Design a housing that holds a belt pulley between the two legs of an extruded arm and lets the belt be tensioned. Datum: the pulley's axis, with z pointing outward, away from the belt's other pulley.

- Pulley: 44 mm over its flanges, 22.6 mm long over its bearing sleeve, on an 8 mm pin. The 16 mm belt leaves on both sides towards -z.
- Legs: 34 mm apart. Either leg may carry the screws, two M5 at y = 16, z = 27.5 and 39.5, in oversize holes.
- An M5 draw screw comes in along the z axis from outside.
- At the arm's foot a bridge lies at z = 46, and the housing should bear on it.
- Moving parts pass at y = -30 and y = 30.

Both belt runs together pull about 340 N. Oil mist and dust. 600 a year.

Between the legs there are 34 mm, and the pulley's sleeve takes 22.6. A block 33.2 mm wide slides with 0.4 mm a side. A 23 mm pocket in it leaves cheeks of 5.1 mm. Each cheek carries 170 N on an 8 mm pin, about 4 MPa, so 6061 will do.

The pocket is open towards the belt and 49 mm long, which clears the flanges by 2.5 mm at each end, and by 0.3 mm where their edges come near its rounded corners. Its roof is 1 mm above them. The whole block is 54 mm deep, 3 mm short of the moving parts on either side.

Above the roof it stays solid up to z = 46, where it meets the foot's bridge. That solid part takes the draw screw's thread, 16 mm deep, and the clamp screws. Those threads are cut in both sides, so the housing can be screwed to either leg.

It is milled in four set-ups. The pin's holes are reamed in line, slightly under size, to grip the pin. Black anodised.

CAD program (build123d, mm):

```python
"""Pulley housing."""

from build123d import *

UP = (0, 0, 1)
REAR = (0, 1, 0)
ROOT = (1, 0, 0)
BOTH = (-1, 1)
PITCH = {3: 0.5, 4: 0.7, 5: 0.8, 6: 1, 8: 1.25, 10: 1.5, 12: 1.75}
PRESS = 0.02
LEAD_IN = 0.4
LEG_GAP = 34
TURN_PIN = 8
HOUSING_D, HOUSING_Z0, HOUSING_Z1, HOUSING_SCREW_Y, HOUSING_SCREW_Z, POCKET_W, POCKET_Z = 54, -12, 46, 16, (27.5, 39.5), 23, 23
HOUSING_R = 10
HOUSING_PLAY = 0.4


def at(x, y, z, up=UP, along=None):
    """A place whose z points up and whose x points along."""
    return Location(Plane((x, y, z), x_dir=along or (REAR if abs(Vector(up).X) > 0.5 else ROOT), z_dir=up))


def outline(corners):
    """A polygon; a corner with a third number is rounded to that radius."""
    with BuildSketch() as sketch:
        Polygon(*[c[:2] for c in corners], align=None)
        for x, y, radius in sorted((c for c in corners if len(c) > 2 and c[2]), key=lambda c: c[2]):
            fillet(sketch.vertices().sort_by_distance((x, y, 0))[0], radius)
    return sketch.sketch


def prism(plane, corners, start, end, mode=Mode.ADD):
    extrude(plane.offset(start) * outline(corners), end - start, dir=plane.z_dir, mode=mode)


def rectangle(u0, u1, v0, v1, r=0):
    return [(u0, v0, r), (u1, v0, r), (u1, v1, r), (u0, v1, r)]


def drill(points, way, d, depth):
    """Holes into a face that looks that way."""
    with Locations(*[at(*p, way) for p in points]):
        Cylinder(d / 2, depth, align=(Align.CENTER, Align.CENTER, Align.MAX), mode=Mode.SUBTRACT)


def tap(points, way, m, depth):
    """Blind threads, drilled three pitches deeper."""
    drill(points, way, m, depth)
    drill(points, way, round(m - PITCH[m], 1), depth + 3 * PITCH[m])


def lead_in(points, way, d):
    with Locations(*[at(*p, way) for p in points]):
        Cone(d / 2 - LEAD_IN, d / 2 + LEAD_IN, 2 * LEAD_IN, align=(Align.CENTER, Align.CENTER, Align.MAX), mode=Mode.SUBTRACT)


w = LEG_GAP / 2 - HOUSING_PLAY
with BuildPart() as housing:
    prism(Plane.XY, rectangle(-w, w, -HOUSING_D / 2, HOUSING_D / 2, 2), HOUSING_Z0, HOUSING_Z1)
    prism(Plane.YZ, rectangle(-HOUSING_D / 2, HOUSING_D / 2, HOUSING_Z0, HOUSING_Z1)[:3] + [(-HOUSING_D / 2, HOUSING_Z1, HOUSING_R)], -w, w, Mode.INTERSECT)
    prism(Plane.XY, rectangle(-POCKET_W / 2, POCKET_W / 2, -24.5, 24.5, 6), HOUSING_Z0, POCKET_Z, Mode.SUBTRACT)
    drill([(w, 0, 0)], ROOT, TURN_PIN - PRESS, 2 * w)
    lead_in([(w, 0, 0)], ROOT, TURN_PIN)
    for k in BOTH:
        tap([(k * w, HOUSING_SCREW_Y, z) for z in HOUSING_SCREW_Z], (k, 0, 0), 5, 12)
    tap([(0, 0, HOUSING_Z1)], UP, 5, 16)

result = housing.part
```
